Fixed body of a robot joint, joining motor and gears. Depths run from its front face, angles anticlockwise as seen from the front; diameters in mm.

1. Front: bearing ring 102, to 3.5 deep; ring gear 101.9 to 9.5, then 95.96, ending at 18.5, passing on 274 N m through eight 4 mm dowels on a 102 circle, at 38.3° and 68.3° in each quarter.
2. Second ring gear: 75.08, from 28 to 36, with a straight knurl on its front 3 mm, 57 N m.
3. Rotor bearing 27 × 4, from 37.6. Around its seat turns a plate with a 32 hole, from 36.5 to 39.5.
4. Rotor cup, bore 79, turns from 24; its web starts at 42.3.
5. Stator 112, from 24.5 to 39.5, with windings up to 2.7 beyond each end, must shed heat outward; 2 mm dowel at radius 56.2, at 63.3°.
6. Motor cover spigot 114.99, from 39.7 to 45; twelve radial M2.5 screws at 41.8, every 30° from 15.3°.
7. Front circle 110, every 30°: M5 from 0°, M3 from 18.3°; four 4 mm dowels, every 90° from 8.3°.
8. Gear grease stays out of the motor.
9. At most 140 across; outdoors; 500 a year.

The second ring gear and the rotor bearing must stand still inside a turning cup, so the body needs an inner barrel joined to the outer wall only at its front. I turn it from 6061-T6 bar and mill the trough round the barrel. A casting would still need all these seats machined, and 500 a year hardly repays a die.

The barrel is 78.4 mm outside, 0.3 mm clear of the cup. That leaves 1.7 mm of wall behind the ring gear, which sits 0.08 mm tight. At about 2.4 MPa and a friction of 0.15, that fit alone holds only 2.4 × π × 75 × 8 × 0.15 × 0.0375 = 25 N m, and less when warm, so the gear's knurl bites into the seat and takes the 57 N m. A 1.4 mm end wall and a 31 mm boss hold the bearing and close off the grease. The boss clears the turning plate by 0.5 mm.

Each of the eight dowels carries 274 / (8 × 0.051) = 670 N, half sunk in the housing's bore. The stator's seat is 112.05 mm for bonding. Outside, 120 mm across, 36 slanted flutes 1 mm deep leave 3 mm of metal over the stator for its heat to cross.

The model, in CadQuery:

```python
"""Housing.

Its front face is at z = 0 and its rear at z = -45. Stations count from the joint's front face, 8 mm ahead of the housing's,
so a depth in the brief is the station less 8. The brief's 0 degrees lie at 66.7 degrees here.
"""

from math import cos, radians, sin, tan
import cadquery as cq


def polar(radius, angle):
    return (radius * cos(radians(angle)), radius * sin(radians(angle)))


def circle(radius, count, first=0):
    return [polar(radius, first + 360 / count * k) for k in range(count)]


EDGE = 0.3
DOWEL_SEAT, DOWEL_PLAY = 0.995, 0.03  # of its diameter in the piece that grips it, and the play in one that slides over it
SEAT_PLAY = 0.01
ROLLER_PLAY = 0.02
GLUE_PLAY = 0.05
DRILL_POINT = 118
PITCH = {2: 0.4, 2.5: 0.45, 3: 0.5, 4: 0.7, 5: 0.8}
REAM_STOCK, REAM_SHORT = 0.2, 0.7
WASHER = 0.5
FLAT_HEAD = {2.5: (5, 1.5, 1.5), 3: (6, 1.7, 2), 4: (8, 2.3, 2.5)}  # DIN 7991: across, high, key
SUNK = 0.05
SINK = {d: round(d + 2 * (high + SUNK), 1) for d, (_, high, _) in FLAT_HEAD.items()}
BODY_D = 120
FIXED_R, SCREW_AT, MOUNT_AT, DOWEL_AT = 55, 85, 96.7, 75
FLUTES, FLUTE_AT, FLUTE_FROM, FLUTE_TO, FLUTE_WIDE, FLUTE_DEEP, FLUTE_BLEND, FLUTE_SLANT = 36, 3, 12, 46, 5.8, 1, 1.5, 13
SIDE_SCREWS, SIDE_SCREW_AT, SIDE_THREAD, SIDE_HOLE = 12, 172, 2.5, 2.7
SIDE_SINK = SINK[SIDE_THREAD]
HOUSING_FRONT, HOUSING_REAR = 8, 53
SIDE_SCREW_STATION = 49.8
ROLLER_FRONT, ROLLER_REAR = 3.5, 11.5
OUT_POSTS = 27
COLLAR_FLOOR = 17.7
WEB_FRONT = 27.2
WEB_REAR = 28.7
IN_FLOOR = 35.5
IN_POSTS = 44.5
BOSS_FRONT, WALL_FRONT, WALL_REAR = 44.8, 48.2, 49.6  # the wall between gears and motor
STACK_FRONT = 32.5
STACK_REAR = 47.5
FRONT_BEARING = 45.6
ROLLER = (86, 102, ROLLER_REAR - ROLLER_FRONT)
B6704 = (20, 27, 4)
LIP_BORE = 25  # of the shoulder that carries the rotor bearing's outer ring
OUT_SEAT_D = 96
IN_SEAT_D = 75
BARREL_D, BARREL_BORE, BARREL_FLOOR_D, BOSS_D = 78.4, 75.4, 73, 31
STATOR_D = 112
KEY_R = 56.2
KEY_AT = 130
KEY_D = 2
KEY_FRONT = 43.5
SPIGOT_D = 115
FLANGE_SCREWS = circle(FIXED_R, 12, SCREW_AT)
MOUNTS = circle(FIXED_R, 12, MOUNT_AT)  # the fixed link: 12 x M5 on PCD 110
FLANGE_DOWELS = circle(FIXED_R, 4, DOWEL_AT)
GEAR_DOWEL_ANGLES = [DOWEL_AT + 30 * k for k in range(12) if k % 3]  # between the threads
GEAR_DOWELS = [polar(ROLLER[1] / 2, angle) for angle in GEAR_DOWEL_ANGLES]  # half in the output ring gear and half in the housing


def tapped(thread, depth):
    """(diameter, depth) of each step of a threaded hole, and the diameter of its mouth."""
    pitch = PITCH[thread]
    return [(thread, depth), (thread - pitch, depth + 1.6 * pitch)], thread + 0.4


def reamed(d, depth, chamfer=EDGE):
    """(diameter, depth) of each step of a reamed hole, and the diameter of its mouth."""
    return [(d, depth), (d - REAM_STOCK, depth + REAM_SHORT)], d + 2 * chamfer


# front, outside, inside, chamfers
HOUSING = (HOUSING_FRONT, [(BODY_D, HOUSING_REAR)],
           [(ROLLER[1] + ROLLER_PLAY, COLLAR_FLOOR), (OUT_SEAT_D, OUT_POSTS - WASHER), (92, WEB_FRONT), (BARREL_BORE, WEB_REAR),
            (STATOR_D - 1, STACK_FRONT), (STATOR_D + GLUE_PLAY, STACK_REAR), (SPIGOT_D, HOUSING_REAR)],
           {(BODY_D, HOUSING_FRONT): 0.7, (BARREL_BORE, WEB_REAR): 0})
BARREL = (WEB_REAR, [(BARREL_D, WALL_REAR)],
          [(BARREL_BORE, IN_FLOOR + WASHER), (IN_SEAT_D, IN_POSTS - WASHER), (BARREL_FLOOR_D, WALL_FRONT), (B6704[1] + SEAT_PLAY, WALL_REAR)],
          {(BARREL_D, WEB_REAR): 0, (BARREL_BORE, WEB_REAR): 0, (IN_SEAT_D, IN_FLOOR + WASHER): (0.2, 0.6), (B6704[1] + SEAT_PLAY, WALL_FRONT): 0})
BOSS = (BOSS_FRONT, [(BOSS_D, WALL_FRONT)], [(LIP_BORE, FRONT_BEARING), (B6704[1] + SEAT_PLAY, WALL_FRONT)],
        {(BOSS_D, BOSS_FRONT): 0, (BOSS_D, WALL_FRONT): 0, (B6704[1] + SEAT_PLAY, WALL_FRONT): 0})
# places, station, way, steps, mouth
HOUSING_HOLES = {
    "flange screws": (FLANGE_SCREWS, HOUSING_FRONT, 1, *tapped(3, 6.5)),
    "mounting threads": (MOUNTS, HOUSING_FRONT, 1, *tapped(5, 9.5)),
    "flange dowels": (FLANGE_DOWELS, HOUSING_FRONT, 1, *reamed(4 * DOWEL_SEAT, 7)),  # the dowels are 10 long and stand 3 proud
    "stator dowel": ([polar(KEY_R, KEY_AT)], HOUSING_REAR, -1, [(KEY_D + GLUE_PLAY, HOUSING_REAR - KEY_FRONT)], 0),
}


def contour(front, steps, side, chamfers):
    """(radius, z) along the outside (side 1) or the inside (side -1), front to rear, with the standing edges chamfered."""
    points, start = [], front
    for k, (d, end) in enumerate(steps):
        for station, neighbour, way in ((start, k - 1, 1), (end, k + 1, -1)):
            rise = side * (d - steps[neighbour][0]) / 2 if 0 <= neighbour < len(steps) else 1
            size = chamfers.get((d, station), min(EDGE, round(rise / 4, 1), round((end - start) / 3, 1)))
            across, along = size if isinstance(size, tuple) else (size, size)
            z = HOUSING_FRONT - station
            points += [(d / 2 - side * across, z), (d / 2, z - way * along)][::way] if across > 0 else [(d / 2, z)]
        start = end
    return list(dict.fromkeys((round(r, 6), round(z, 6)) for r, z in points))


def revolved(points):
    return cq.Workplane("XZ").polyline(points).close().revolve(360, (0, 0, 0), (0, 1, 0))


def turn(front, outside, inside, chamfers):
    return revolved(contour(front, outside, 1, chamfers) + contour(front, inside, -1, chamfers)[::-1])


def hole_shape(steps, mouth):
    """What one hole takes away, from z = 0 downward."""
    points, depth = [(0, 0)], 0
    if mouth:
        points.append((mouth / 2, 0))
        depth = (mouth - steps[0][0]) / 2
    for d, to in steps:
        points += [(d / 2, -depth), (d / 2, -to)]
        depth = to
    return revolved(points + [(0, -depth - steps[-1][0] / 2 / tan(radians(DRILL_POINT / 2)))])


def drilled(places, station, way, steps, mouth):
    """What a set of holes takes away."""
    shape = hole_shape(steps, mouth)
    if way < 0:
        shape = shape.rotate((0, 0, 0), (1, 0, 0), 180)
    return (
        cq.Workplane("XY", origin=(0, 0, HOUSING_FRONT - station))
        .pushPoints(places)
        .eachpoint(lambda place: shape.val().moved(place))
    )


def around(shape, count, first):
    """Copies of a shape about the axis."""
    return cq.Workplane("XY").polarArray(0, first, 360, count).eachpoint(lambda place: shape.val().moved(place))


def flute_corners():
    """Corners (y, z) of the flute on +x, before its edges are blended."""
    reach = (FLUTE_BLEND**2 - (FLUTE_BLEND - FLUTE_DEEP) ** 2) ** 0.5
    long = (FLUTE_TO - FLUTE_FROM) / 2 - reach + FLUTE_BLEND
    wide = FLUTE_WIDE / 2 - reach + FLUTE_BLEND / cos(radians(FLUTE_SLANT))
    z = HOUSING_FRONT - (FLUTE_FROM + FLUTE_TO) / 2
    return [(across * wide - along * long * tan(radians(FLUTE_SLANT)), z + along * long) for across, along in ((-1, 1), (-1, -1), (1, -1), (1, 1))]


flute = (
    cq.Workplane("YZ", origin=(BODY_D / 2 - FLUTE_DEEP, 0, 0))
    .polyline(flute_corners())
    .close()
    .extrude(FLUTE_BLEND + 2)
    .edges("|X or <X")
    .fillet(FLUTE_BLEND)
)

# countersunk side hole on +x, from 0.5 outside the body inward
side_top, sink_r = BODY_D / 2 + 0.5, SIDE_SINK / 2 + 0.5
side_hole = (
    cq.Workplane("XZ", origin=(0, 0, HOUSING_FRONT - SIDE_SCREW_STATION))
    .polyline([
        (side_top, 0),
        (side_top, sink_r),
        (side_top - sink_r + SIDE_HOLE / 2, SIDE_HOLE / 2),
        (side_top - 4, SIDE_HOLE / 2),
        (side_top - 4, 0),
    ])
    .close()
    .revolve(360, (0, 0, 0), (1, 0, 0))
)

gear_dowels = (
    cq.Workplane("XY")
    .pushPoints(GEAR_DOWELS)
    .circle((4 + DOWEL_PLAY) / 2)
    .extrude(HOUSING_FRONT - COLLAR_FLOOR)
)

housing = turn(*HOUSING).union(turn(*BARREL)).union(turn(*BOSS))
housing = housing.cut(gear_dowels).cut(around(flute, FLUTES, FLUTE_AT))
for holes in HOUSING_HOLES.values():
    housing = housing.cut(drilled(*holes))
housing = housing.cut(around(side_hole, SIDE_SCREWS, SIDE_SCREW_AT))

result = housing
```
